A small coreless motor drives the first wheel of a toy bird's gearbox through this pinion.

Distances are measured forward from the motor's face.

- Shaft: 0.8 mm, end at 2.5 mm, with eight ridges 0.025 mm high from 0.5 to 2.2 mm. The pinion must not slip or creep along it.
- Mating wheel: 42 teeth, module 0.3, 20°, profile shift -0.5, face from 1.6 to 2.8 mm, centre distance 7.5 mm, reduction 5.25 to 1.
- The frame surrounds the shaft with a 4.6 mm hole from 0 to 1 mm.
- Another gear passes in front, at 3.9 mm. A boss on its back reaches to 3.2 mm and comes within 2.04 mm of the shaft's axis.
- 26,000 rpm at 0.3 mN m; 0.9 mN m stalled.
- 200,000 a year, in dry or damp air.

The ratio asks for 42 / 5.25 = 8 teeth. So few would be undercut, and the wheel's shift of -0.5 calls for +0.5 here, close to the (17 - 8) / 17 = 0.53 that avoids it.

With that shift a full addendum would run to a point. At 0.8 modules a land of 0.1 mm stays on each tooth. The roots are round and 1.4 modules deep, which leaves 0.12 mm to the wheel's tips.

Load is small: 0.9 mN m on a 1.2 mm pitch radius is 0.75 N. Moulded nylon carries it, runs quietly and lets the ridges bite.

The bore is 0.79 mm and blind. Its floor stops on the shaft's end, which sets the position without a gauge. The pinion is 2.7 mm long, from 0.4 to 3.1 mm, so it covers the wheel's face and stays 0.8 mm from the rim of the gear in front. That gear's boss passes beside the teeth, whose tips lie at a radius of 1.59 mm: 2.04 - 1.59 leaves 0.45 mm.

The model, in build123d:

```python
"""Pinion. The floor of its bore stops on the end of the shaft.

y runs aft along the shaft's axis, and the motor's face is at y = 7: a distance d forward from it is y = 7 - d.
"""

from math import acos, cos, degrees, pi, radians, sin, tan
from build123d import *

AFT = (0, 1, 0)
STANDING = (Align.CENTER, Align.CENTER, Align.MIN)
PIN_LEAD_IN = 0.15
MODULE, PRESSURE_ANGLE, SHIFT, BACKLASH = 0.3, 20, 0.5, 0.06
MOTOR_TEETH = 8
PINION_ADDENDUM, PINION_DEDENDUM = 0.8, 1.4  # modules: a land stays on the shifted teeth, and their round roots clear the corners of the wheels' tips
PINION_Y = (3.9, 6.6)
SHAFT_D = 0.8
SHAFT_OUT = 2.5
PINION_BORE = SHAFT_D - 0.01
PLATE_Y = 6
PLATE_T = 1
MOTOR_Y = PLATE_Y + PLATE_T


def polar(r, angle):
    return r * cos(radians(angle)), r * sin(radians(angle))


def station(y):
    """A plane across the bird, seen from the front."""
    return Plane.XZ.offset(-y)


def gear_outline(teeth, shift, addendum=1.0, dedendum=1.25):
    """Involute teeth, the first one on +x."""
    alpha, pitch = radians(PRESSURE_ANGLE), MODULE * teeth / 2
    base, root, tip = pitch * cos(alpha), pitch + MODULE * (shift - dedendum), pitch + MODULE * (shift + addendum)
    thick = MODULE * (pi / 2 + 2 * shift * tan(alpha)) - BACKLASH / 2

    def half_angle(r):
        a = acos(min(base / r, 1))
        return degrees(thick / (2 * pitch) + tan(alpha) - alpha - tan(a) + a)

    start = max(root, base)
    radii = [start, (start + tip) / 2, tip]
    with BuildSketch() as outline:
        with BuildLine():
            for k in range(teeth):
                a, b = 360 * k / teeth, 360 * (k + 1) / teeth
                ThreePointArc(*[polar(r, a - half_angle(r)) for r in radii])
                Line(polar(tip, a - half_angle(tip)), polar(tip, a + half_angle(tip)))
                ThreePointArc(*[polar(r, a + half_angle(r)) for r in radii[::-1]])
                if root < base:
                    ThreePointArc(polar(start, a + half_angle(start)), polar(root, (a + b) / 2), polar(start, b - half_angle(start)))
                else:
                    Line(polar(root, a + half_angle(root)), polar(root, b - half_angle(root)))
        make_face()
    return outline.sketch


def boss_place(x, y, z):
    """For a round feature that runs aft from there."""
    return Location((x, y, z), (-90, 0, 0))


def rims(part, d, y=None):
    """The round edges of that diameter, or only those at that station."""
    return [e for e in part.edges().filter_by(GeomType.CIRCLE) if abs(2 * e.radius - d) < 0.005 and (y is None or abs(e.arc_center.Y - y) < 0.005)]


with BuildPart() as pinion:
    with BuildSketch(station(PINION_Y[0])):
        add(gear_outline(MOTOR_TEETH, SHIFT, PINION_ADDENDUM, PINION_DEDENDUM))
    extrude(amount=PINION_Y[1] - PINION_Y[0], dir=AFT)
    with Locations(boss_place(0, MOTOR_Y - SHAFT_OUT, 0)):
        Cylinder(PINION_BORE / 2, SHAFT_OUT, align=STANDING, mode=Mode.SUBTRACT)
    chamfer(rims(pinion, PINION_BORE, PINION_Y[1]), PIN_LEAD_IN)

result = pinion.part
```
